A gel tank has to be levelled by hand while its gel sets, and must then go back onto its fixed feet for the run. This screw does that. It runs in a vertical M8 x 1 thread, 21 mm long, whose top is 24 mm above the bench. It carries up to 5 N on its tip and should lift its side by at least 5 mm. The user turns it from above with gloved fingers. When the tank is closed, a 3 mm lid plate lies from 35 to 38 mm above the bench with a 12 mm hole over the screw; in storage the plate's underside is at 51 mm. Splashes of buffer and detergent are normal.

Acetal turns cleanly, doesn't corrode and runs smoothly in a plastic thread. One turn lifts 1 mm, and so fine a thread holds its setting by friction.

The shank is 36 mm long. Wound 1 mm clear of the bench, it puts the head from 37 to 47 mm high: up through the closed lid, where the user can see and reach it, yet 4 mm below the stored one. From there the head can go down 13 mm to the thread's top face, which gives 12 mm of lift.

The head is 10.5 mm across, so it passes the 12 mm hole with 0.75 mm all round, and it is knurled for gloves. A relief 2 mm long and 6.7 mm in diameter ends the thread under the head. Both ends are chamfered by 0.6 mm.

CAD program (FreeCAD, mm):

```python
"""Levelling screw. Its tip is at z = 0, which is 1 mm above the bench when the screw is wound clear."""

import FreeCAD as App
import Part
from FreeCAD import Vector

EDGE = 0.6                          # chamfer on turned pieces
LEG_L = 36
LEG_HEAD_D = 10.5
LEG_HEAD_H = 10
LEG_D = 8
LEG_RELIEF = (6.7, 2)

shank = Part.makeCylinder(LEG_D / 2, LEG_L - LEG_RELIEF[1])
relief = Part.makeCylinder(LEG_RELIEF[0] / 2, LEG_RELIEF[1], Vector(0, 0, LEG_L - LEG_RELIEF[1]))
head = Part.makeCylinder(LEG_HEAD_D / 2, LEG_HEAD_H, Vector(0, 0, LEG_L))      # knurled, and drawn plain
screw = shank.multiFuse([relief, head]).removeSplitter()

rims = [e for e in screw.Edges
        if abs(e.CenterOfMass.z) < 1e-4 or abs(e.CenterOfMass.z - LEG_L - LEG_HEAD_H) < 1e-4]
screw = screw.makeChamfer(EDGE, rims)

result = screw
Part.show(result)
```
